In a power chuck, a nut that must stay free to turn pulls the plunger. This part traps the nut against the plunger. Depths run back from the plunger's seating face.

1. Nut: collar 71.6 mm across from 0.2 to 8.5 mm deep, then a 65.9 mm journal with a 0.8 mm fillet between them.
2. It carries 34 kN of pull from collar to plunger.
3. The plunger offers a 108 mm pocket and six M8 threads on 90 mm, 20° either side of 60, 180 and 300°.
4. Three jaw hooks, 30 mm wide, pass through at 0, 120 and 240°. Their inner faces are 39.2 mm from the axis at the seat and lean outward behind it.
5. It houses a 5 mm ball and spring, pressing radially into dimples on the collar 5 mm deep.
6. The spindle nose comes within 15 mm of the seat.
7. We need 1,500 a year.

Room behind the seat is the tight limit. The ring is 14 mm thick, 1 mm short of the spindle nose: 8.5 mm of counterbore for the collar and 5.5 mm of shoulder to pull on.

It is turned from hollow bar of 42CrMo4 bought already quenched and tempered, then notched and drilled, so there is no later heat treatment to distort it.

Six M8 screws share the pull at 34/6 = 5.7 kN each. Their heads are sunk 8 mm, flush with the back, and leave 6 mm of metal beneath. The wall round these sinks is only about 2 mm.

Three notches, 38 mm wide, start 38.5 mm from the axis. They clear the hooks by about 0.5 mm at the corners and leave a 2.5 mm wall round the collar. A radial 5.1 mm hole between two screws guides the ball and spring, and an M6 thread at its outer end takes the set screw that closes it.

The model, in CadQuery:

```python
"""Retaining ring.

It lies about the chuck's axis Z, with z = 0 at the chuck's front face. The plunger's seating face
is at z = -58 (RING_FRONT), and depths behind it run toward -Z.
"""

from math import cos, radians, sin
import cadquery as cq

JAWS = 3
JAW_ANGLES = [k * 360 / JAWS for k in range(JAWS)]
BETWEEN = 180 / JAWS
MID_ANGLES = [a + BETWEEN for a in JAW_ANGLES]
EDGE = 0.5
NUT_D = 66
NUT_BACK = -72
COLLAR_D, COLLAR_BACK, COLLAR_R = 72, -66.5, 0.8
NUT_GAP = 0.2
RING_D, RING_FRONT, RING_BACK = 108, -58, NUT_BACK
NOTCH_X, NOTCH_W, NOTCH_R = 38.5, 38, 5.5
RING_CIRCLE = 90
RING_HOLE_D = 9
RING_SINK_D = 14
RING_SINK = 8
RING_ANGLES = [a + side * 20 for a in MID_ANGLES for side in (-1, 1)]
DETENT_Z = -63
DETENT_D = 5.1
DETENT_M = 6
DETENT_DEPTH = 9.5


def on_circle(d, angles):
    return [(d / 2 * cos(radians(a)), d / 2 * sin(radians(a))) for a in angles]


def radial(r, angle, z):
    """A plane whose normal points away from the chuck's axis."""
    c, s = cos(radians(angle)), sin(radians(angle))
    return cq.Plane(origin=(r * c, r * s, z), xDir=(0, 0, -1), normal=(c, s, 0))


outside = RING_D - NUT_GAP
ring = (
    cq.Workplane("XZ")
    .polyline([
        (NUT_D / 2 + EDGE, RING_BACK),
        (outside / 2 - EDGE, RING_BACK),
        (outside / 2, RING_BACK + EDGE),
        (outside / 2, RING_FRONT - COLLAR_R),
        (outside / 2 - COLLAR_R, RING_FRONT),
        (COLLAR_D / 2, RING_FRONT),
        (COLLAR_D / 2, COLLAR_BACK),
        (NUT_D / 2 + COLLAR_R, COLLAR_BACK),
        (NUT_D / 2, COLLAR_BACK - COLLAR_R),
        (NUT_D / 2, RING_BACK + EDGE),
    ])
    .close()
    .revolve(360, (0, 0, 0), (0, 1, 0))
)

# The hooks pass through three notches
notch = (
    cq.Workplane("XY", origin=(NOTCH_X, 0, RING_BACK))
    .box(NOTCH_W, NOTCH_W, RING_FRONT - RING_BACK, centered=(False, True, False))
    .edges("|Z")
    .fillet(NOTCH_R)
)
for angle in JAW_ANGLES:
    ring = ring.cut(notch.rotate((0, 0, 0), (0, 0, 1), angle))

back = cq.Plane(origin=(0, 0, RING_BACK), xDir=(1, 0, 0), normal=(0, 0, -1))
ring = (
    ring.copyWorkplane(cq.Workplane(back))
    .pushPoints(on_circle(RING_CIRCLE, RING_ANGLES))
    .cboreHole(RING_HOLE_D, RING_SINK_D, RING_SINK)
)
ring = (
    ring.copyWorkplane(cq.Workplane(radial(outside / 2, BETWEEN, DETENT_Z)))
    .pushPoints([(0, 0)])
    .cboreHole(DETENT_D, DETENT_M, DETENT_DEPTH, depth=outside / 2)
)

result = ring
```
